- Floor of a benchtop laboratory machine of 8.4 kg. It carries the frame and closes the housing from below.
- Datum: centre line, and the housing's front face (y = 0). Sizes in mm.
- Six frame posts with M4 threads: (±62, 21), (±72, 94), (±62, 312).
- Twelve M3 inserts in the housing: (±40, 20), (±71.5, 80), and x = ±81.5 at y = 158, 197, 226 and 310.
- Four rubber feet, M4 screws from below: (±60, 50), (±60, 332).
- Two end buffers, M3 screws from above: (0, 75.8), (0, 296.2). A stalled carriage pushes one with up to 167 N.
- Rear socket panel, M3 screws from above: (-72, 347.5), (-52, 347.5).
- Room: y = 3 to 359. Clear width 171.3 up to y = 270, then narrowing evenly to 169.7 at the back.
- Spills of 20 ml drop from a window 48 wide, y = 31 to 296, and must drain. Cooling air enters here too.
- 200 a year.

Feet, buffers and socket panel are screwed into this plate, so it is tapped and needs no loose nuts. I take 5 mm mild steel, which gives an M4 screw seven turns of thread. Aluminium would be lighter, but weight this low steadies the machine.

The outline is 170 mm wide and runs from y = 3.5 to 358.5. Behind y = 315 it narrows to 168 mm, because the housing closes in there. The outermost housing screws leave 1.8 mm of steel between hole and edge, enough for screws that only hold a cover.

Seventeen slots of 32 x 6 mm lie under the window, on both sides of the front buffer. They let air in, and drain spills as far back as y = 289, just ahead of the rear buffer. If they ended at y = 233, what drops from the window's last 63 mm would stay on the level plate, just ahead of the carriage motor, which hangs 1.85 mm above it. Only 7 mm of the window lie behind the last slot, and what drops there is nearer to that slot than to the motor, which begins 16 mm behind the window.

Outline and slots are laser cut. All holes are then drilled in one jig, so posts and housing share one set of positions, and the threads are tapped. Zinc plating protects the plate from what drains through it.

CAD program (CadQuery, mm):

```python
"""Base plate."""

import cadquery as cq

DEPTH = 362
SIDES = (-1, 1)
WALL = 3
SHELL_SCREW_X = 81.5
SURROUND_SCREWS = [(s * x, y) for x, y in ((40, 20), (71.5, 80)) for s in SIDES]
TOWER_SCREWS = [(s * SHELL_SCREW_X, y) for y in (158, 197) for s in SIDES]
COVER_SCREWS = [(s * SHELL_SCREW_X, y) for y in (226, 310) for s in SIDES]
SHELL_SCREWS = SURROUND_SCREWS + TOWER_SCREWS + COVER_SCREWS
CLEARANCE = {3: 3.4, 4: 4.5, 5: 5.5}
BASE_T, BASE_W, BASE_TAIL_W, BASE_TAIL_Y, BASE_INSET = 5, 170, 168, 315, WALL + 0.5
BASE_SIDE = [(BASE_W / 2, BASE_INSET, 7), (BASE_W / 2, BASE_TAIL_Y, 0), (BASE_TAIL_W / 2, DEPTH - BASE_INSET, 3)]
BASE_OUTLINE = BASE_SIDE + [(-x, y, r) for x, y, r in BASE_SIDE[::-1]]
FEET = [(x, y) for x in (-60, 60) for y in (50, 332)]
BASE_VENT_L, BASE_VENT_W, BASE_VENT_PITCH = 32, 6, 14  # under the window, on both sides of the front buffer: air comes in and spills drain out
BASE_VENTS = [(0, first + BASE_VENT_PITCH * k) for first, count in ((46, 2), (90, 15)) for k in range(count)]
POSTS = [(s * x, y) for x, y in ((62, 21), (72, 94), (62, 312)) for s in SIDES]
TRAVEL, OVERRUN = 178, 0.5
LUG_Y = 97
LUG_T = 30
BUFFER_R = 5.7  # from a buffer's axis to the lug under the carriage, when that is OVERRUN past its travel
BUFFERS = [(0, LUG_Y - LUG_T / 2 - OVERRUN - BUFFER_R), (0, LUG_Y + LUG_T / 2 + TRAVEL + OVERRUN + BUFFER_R)]
PANEL_X = -52
PANEL_Y = DEPTH - BASE_INSET
PANEL_HOLES = [(-20, -11), (0, -11)]
PANEL_SCREWS = [(PANEL_X + x, PANEL_Y + y) for x, y in PANEL_HOLES]

plate = cq.Workplane("XY").polyline([c[:2] for c in BASE_OUTLINE]).close().extrude(-BASE_T)
for x, y, r in BASE_OUTLINE:
    if r:
        plate = plate.edges(cq.selectors.NearestToPointSelector((x, y, -BASE_T / 2))).fillet(r)

vents = cq.Workplane("XY").pushPoints(BASE_VENTS).slot2D(BASE_VENT_L, BASE_VENT_W).extrude(-BASE_T)
plate = plate.cut(vents)

for d, places in ((CLEARANCE[4], POSTS), (CLEARANCE[3], SHELL_SCREWS), (4, FEET), (3, BUFFERS + PANEL_SCREWS)):
    plate = plate.pushPoints(places).hole(d)

result = plate
```
